- Ties the left and right landing legs of a spraying drone, and carries a small radar.
- Datum: the bar's middle. The leg axes cross its line at ±200.5 mm.
- At each end a clamp with an 18 mm round bore takes it between 150.5 and 183.5 mm from the middle, with an M3 cross screw at 158.5 mm. Both screws are parallel.
- Two radar clamps, also 18 mm in bore and 8 mm wide, grip it at ±40 mm; the radar weighs 110 g.
- Pull in a firm landing: 170 N.
- Hosed down daily, pesticide about.
- 600 a year.

Everything that holds this bar has an 18 mm bore, so round tube of that size needs no further shaping. I saw it from 6061-T6 tube with a 1.5 mm wall to 367 mm, which fills both clamps to 183.5 mm, and drill it in a jig so that the two cross holes stay parallel.

The pull is small. At a cross hole about 68 mm² remains, so 170 N makes 2.5 MPa. Bearing of the M3 screw on both walls is 170 / (2 × 3 × 1.5) = 19 MPa. The holes are 3.4 mm, 25 mm from the ends, which leaves plenty of metal beyond the screw. Anodising keeps pesticide off the metal.

The part in build123d (millimetres):

```python
"""Crossbar."""

import math
from build123d import *

ROTOR_XY = 614  # each rotor axis from the middle, along x and along y
ARM_Z = 460  # the arm tubes' axes over the floor
ARM_ANGLE = 41  # between an arm and the x axis
ARM_LENGTH = 507  # from the hinge's joint face to the rotor axis
HINGE_ROLL = 20  # the fold pins lean: front arms sink as they fold, rear arms rise
CORNERS = {"front right": (-1, -1), "front left": (1, -1), "rear right": (-1, 1), "rear left": (1, 1)}
ROLLS = (HINGE_ROLL, 180 - HINGE_ROLL, 180 + HINGE_ROLL, -HINGE_ROLL)
CLEAR = {3: 3.4, 4: 4.5, 5: 5.5, 6: 6.6}  # clearance holes, ISO 273 medium
FRAME_H = 50  # between the decks
DECK_T = 3
LOWER_Z = ARM_Z - FRAME_H / 2 - DECK_T  # underside of the lower deck
LEG_BOLTS = [(-82, 21), (-138, 21)]
LEG_LEAN = 19.4
BAR_D, BAR_WALL, BAR_Z, BAR_FROM = 18, 1.5, 184, 17
TEE_BOLT = 42
CUT = Mode.SUBTRACT


def sin(degrees):
    return math.sin(math.radians(degrees))


def cos(degrees):
    return math.cos(math.radians(degrees))


HEADINGS = [math.degrees(math.atan2(y * sin(ARM_ANGLE), x * cos(ARM_ANGLE))) for x, y in CORNERS.values()]
MOTORS = [Pos(x * ROTOR_XY, y * ROTOR_XY, ARM_Z) * Rot(0, 0, heading) for (x, y), heading in zip(CORNERS.values(), HEADINGS)]
ARMS = [motor * Pos(-ARM_LENGTH, 0, 0) for motor in MOTORS]
SIDES = [1 if cos(roll) > 0 else -1 for roll in ROLLS]  # 1 where the lever lies on the arm's +y side


def point(place, *at):
    return tuple(round(v, 3) for v in (place * Pos(*at)).position)


SOCKET_X = (LEG_BOLTS[0][0] + LEG_BOLTS[1][0]) / 2
SOCKETS = [arm * Pos(SOCKET_X, side * LEG_BOLTS[0][1], LOWER_Z - ARM_Z) * Rot(0, -LEG_LEAN, 0) for arm, side in zip(ARMS, SIDES)]  # z up the leg


def on_leg(k, z):
    """The point of a leg's axis at a height."""
    return Vector(point(SOCKETS[k], 0, 0, (z - LOWER_Z) / cos(LEG_LEAN)))


BAR_X, BAR_Y, _ = on_leg(3, BAR_Z)

half = BAR_X - BAR_FROM
with BuildPart() as bar:
    Cylinder(BAR_D / 2, 2 * half, rotation=(0, 90, 0))
    Cylinder(BAR_D / 2 - BAR_WALL, 2 * half, rotation=(0, 90, 0), mode=CUT)
    with Locations((TEE_BOLT - BAR_X, 0), (BAR_X - TEE_BOLT, 0)):
        Cylinder(CLEAR[3] / 2, BAR_D, mode=CUT)

result = bar.part
```
